At the back of a mower's frame, a 60 mm high cross tube has to carry a fuel tank in front and an electrical box behind, on two supports. The tank's 1.5 mm rear wall lies in the plane of the tube's rear face. Measured from the tube's top, its bolts are 30 and 75 mm up; those of the box, through a 2 mm wall, are 105 mm up and 90 mm down. All are M8 × 12 with 1.6 mm washers; the tank's go in from the front, the box's from inside the box.

The box weighs about 26 kg, centred 75 mm behind its wall; allow 5 g for bumps. We build 400 machines a year.

Since tank and box meet the same vertical plane from opposite sides, a single flat plate can hold both. It is S235, 40 × 228 mm, welded to the tube's rear face, and ends 16 to 17 mm beyond the outermost holes' centres.

The bolts settle its thickness. A tank bolt reaches 12 − 1.6 − 1.5 = 8.9 mm into the plate; through 8 mm it would press on the box. With 10 mm every bolt ends inside.

At 5 g each plate carries 638 N of box, whose overhang pulls the top bolt with 638 × 75 / 195 = 245 N. At the tube's top, 105 mm lower, that bends the plate to 39 MPa.

The plate is laser-cut and its holes drilled; they are tapped on the welded frame, clear of weld heat.

The part in CadQuery (millimetres):

```python
"""Box bracket.

The origin is the middle of its lower edge, in the plane of the tube's rear face and 107 below the tube's top; y is up, z to the rear.
BRACKET_Z and the bolts' heights are measured from the floor, with the tube's top at 345.
"""

import cadquery as cq

BRACKET_W = 40
BRACKET_T = 10
BRACKET_Z = 238
BRACKET_H = 228
BOX_BOLT_ZS, TANK_BOLT_ZS = (255, 450), (375, 420)

BRACKET_HOLES = [(0, z - BRACKET_Z) for z in BOX_BOLT_ZS + TANK_BOLT_ZS]

result = (
    cq.Workplane("XY")
    .box(BRACKET_W, BRACKET_H, BRACKET_T, centered=(True, False, False))
    .edges("|Z")
    .fillet(6)
    .faces(">Z")
    .workplane(origin=(0, 0, BRACKET_T))
    .pushPoints(BRACKET_HOLES)
    .hole(8)
)
```
